Under the tail of a cleaning drone, a cover closes the belly and carries what looks or breathes downward. Its datum is the fan's axis, at the belly's surface; the tail is the low end.

- Four fixing posts end 5 mm below the belly, 22 mm forward and 28 mm aft, 44 mm to each side.
- The belly's opening, which the cover closes, reaches 47 mm forward, 54 mm aft and 52 mm to each side.
- A 40 x 40 x 10 mm fan with holes on a 32 mm square blows up at cooling fins, whose tips are 12 mm above the belly.
- Four cameras with 10 mm snouts look down, 39 mm forward and 52 mm aft, 47 mm to each side.
- A range sensor with a 36 x 12 mm face lies across the machine, 43 mm aft.
- Spray gets in with the air and must run out.
- It comes off for service.
- 8,000 a year.

Everything here is light, so the part is a shallow tray moulded in PC-ABS with 2 mm walls. Its floor lies 10 mm below the belly, and its rim follows the belly's surface. The sides lean 8 degrees and the lower edge is rounded to 4 mm.

At each post the floor is pushed up into a well 3 mm deep. The wall meets the post there, and the screw head stays above the pan's underside.

Four bosses lift the fan to 1.5 mm below the belly, which leaves 3.5 mm between fan and fins. It draws through five slots of 36 x 3 mm, about 530 mm² in all. The bars between them are 2 mm wide.

On bosses alone, the fan would also draw from inside the hull. It stands 6.5 mm above the floor, and the four gaps between its bosses, 26 x 6.5 mm each, come to about 680 mm², more than the slots, so warm air from the fins would come back through the belly's opening. A wall round the slots therefore runs from the floor up to the fan's frame, 40 mm square outside with 4 mm corners that run into the bosses, 1.2 mm thick at its foot and 6.5 mm high. Water caught inside the wall leaves by a 4 mm drain of its own through the floor, 16 mm aft.

Camera holes are 10.4 mm and the range sensor's slot is 36.4 x 12.4 mm, so each unit drops in from above and is bedded in sealant. A 4 mm drain sits 58.5 mm aft, near the low end.

The part in FreeCAD (millimetres):

```python
"""Tail pan. The origin lies on the belly's surface, 76 mm forward of the fan's axis; x runs aft and z up."""

import math
import FreeCAD as App
import Part
from FreeCAD import Vector

HULL_HALF = 68
DRAFT = 1
PAN_U, PAN_HALF, PAN_W, COVER_WALL = (24, 141), 60, -10, 2
PAN_POSTS = [(u, y) for u in (54, 104) for y in (-44, 44)]
PAN_CAMERAS = [(u, y) for u in (37, 128) for y in (-47, 47)]
RANGER_U, SINK_U, FAN_PITCH, FAN_SEAT = 119, 76, 32, -1.5
DRAIN_D = 4
TAIL_DRAIN = 134.5
FAN_SIZE, FAN_WALL, FAN_DRAIN = 40, 1.2, 92
PILOT = 2.3
UP = Vector(0, 0, 1)
DOWN = Vector(0, 0, -1)


def lean(length, angle):
    return length * math.tan(math.radians(angle))


def peg(foot, way, d, length, draft=0.0):
    """A boss or core pin, d across at its foot, which narrows by the draft."""
    if draft:
        return Part.makeCone(d / 2, d / 2 - lean(length, draft), length, foot, way)
    return Part.makeCylinder(d / 2, length, foot, way)


def outline(xs, ys, z, radius, inset=0.0):
    """A rectangle with round corners at height z, set in by inset."""
    r = radius - inset
    x0, x1 = xs[0] + radius, xs[1] - radius
    y0, y1 = ys[0] + radius, ys[1] - radius
    return Part.Wire([
        Part.makeCircle(r, Vector(x1, y1, z), UP, 0, 90),
        Part.LineSegment(Vector(x1, y1 + r, z), Vector(x0, y1 + r, z)).toShape(),
        Part.makeCircle(r, Vector(x0, y1, z), UP, 90, 180),
        Part.LineSegment(Vector(x0 - r, y1, z), Vector(x0 - r, y0, z)).toShape(),
        Part.makeCircle(r, Vector(x0, y0, z), UP, 180, 270),
        Part.LineSegment(Vector(x0, y0 - r, z), Vector(x1, y0 - r, z)).toShape(),
        Part.makeCircle(r, Vector(x1, y0, z), UP, 270, 360),
        Part.LineSegment(Vector(x1 + r, y0, z), Vector(x1 + r, y1, z)).toShape(),
    ])


def pad(xs, ys, radius, inset, z, end, angle):
    """A rounded rectangle raised from z to end; it narrows by the draft angle."""
    return Part.makeLoft([
        outline(xs, ys, z, radius, inset),
        outline(xs, ys, end, radius, inset + lean(abs(end - z), angle)),
    ], True, True)


def hull_prism():
    """The fuselage's drafted belly without its rounds: covers end on it."""
    rise, top = lean(HULL_HALF, DRAFT), 20
    section = Part.makePolygon([
        Vector(0, 0, 0),
        Vector(0, HULL_HALF, rise),
        Vector(0, HULL_HALF, top),
        Vector(0, -HULL_HALF, top),
        Vector(0, -HULL_HALF, rise),
        Vector(0, 0, 0),
    ])
    return Part.Face(section).extrude(Vector(PAN_U[1] + 10, 0, 0))


def pan_body(inset=0.0):
    floor = PAN_W + inset
    body = pad(PAN_U, (-PAN_HALF, PAN_HALF), 12, inset - 1, 4, floor, 8)
    body = body.makeFillet(4 - inset, [e for e in body.Edges if abs(e.CenterOfMass.z - floor) < 0.01])
    for p in PAN_POSTS:  # screw wells
        body = body.cut(peg(Vector(*p, PAN_W - 1), UP, 7 + 2 * inset, 4 + inset, 3))
    return body


def fan_wall():
    """It joins floor and fan round the inlet, and keeps the fins' warm air out."""
    xs, ys = [(v - FAN_SIZE / 2, v + FAN_SIZE / 2) for v in (SINK_U, 0)]
    foot = PAN_W + 1
    return pad(xs, ys, 4, 0, foot, FAN_SEAT, 0.5).cut(pad(xs, ys, 4, FAN_WALL, foot, FAN_SEAT, -0.5))


def hole(u, y, r):
    return Part.makeCylinder(r, 6, Vector(u, y, PAN_W))


def slot(u, length, width):
    """A cutter for a slot across the pan, with its overall length along y."""
    r = width / 2
    s = length / 2 - r
    wire = Part.Wire([
        Part.makeCircle(r, Vector(u, s, PAN_W), UP, 0, 180),
        Part.LineSegment(Vector(u - r, s, PAN_W), Vector(u - r, -s, PAN_W)).toShape(),
        Part.makeCircle(r, Vector(u, -s, PAN_W), UP, 180, 360),
        Part.LineSegment(Vector(u + r, -s, PAN_W), Vector(u + r, s, PAN_W)).toShape(),
    ])
    return Part.Face(wire).extrude(Vector(0, 0, 6))


FAN_SCREWS = [(SINK_U + u * FAN_PITCH / 2, y * FAN_PITCH / 2) for u in (-1, 1) for y in (-1, 1)]

pan = pan_body().cut(pan_body(COVER_WALL)).cut(hull_prism())
pan = pan.fuse(fan_wall()).removeSplitter()
for p in FAN_SCREWS:
    pan = pan.fuse(peg(Vector(*p, PAN_W + 1), UP, 6.2, FAN_SEAT - PAN_W - 1, 1))
    pan = pan.cut(peg(Vector(*p, FAN_SEAT), DOWN, PILOT, 7))
pan = pan.removeSplitter()

openings = [hole(*p, 1.65) for p in PAN_POSTS]
openings += [hole(*p, 5.2) for p in PAN_CAMERAS]
openings += [hole(u, 0, DRAIN_D / 2) for u in (TAIL_DRAIN, FAN_DRAIN)]
openings.append(slot(RANGER_U, 36.4, 12.4))
openings += [slot(SINK_U + 5 * i, 36, 3) for i in range(-2, 3)]  # the fan's inlet
for opening in openings:
    pan = pan.cut(opening)

result = pan.removeSplitter()
Part.show(result)
```
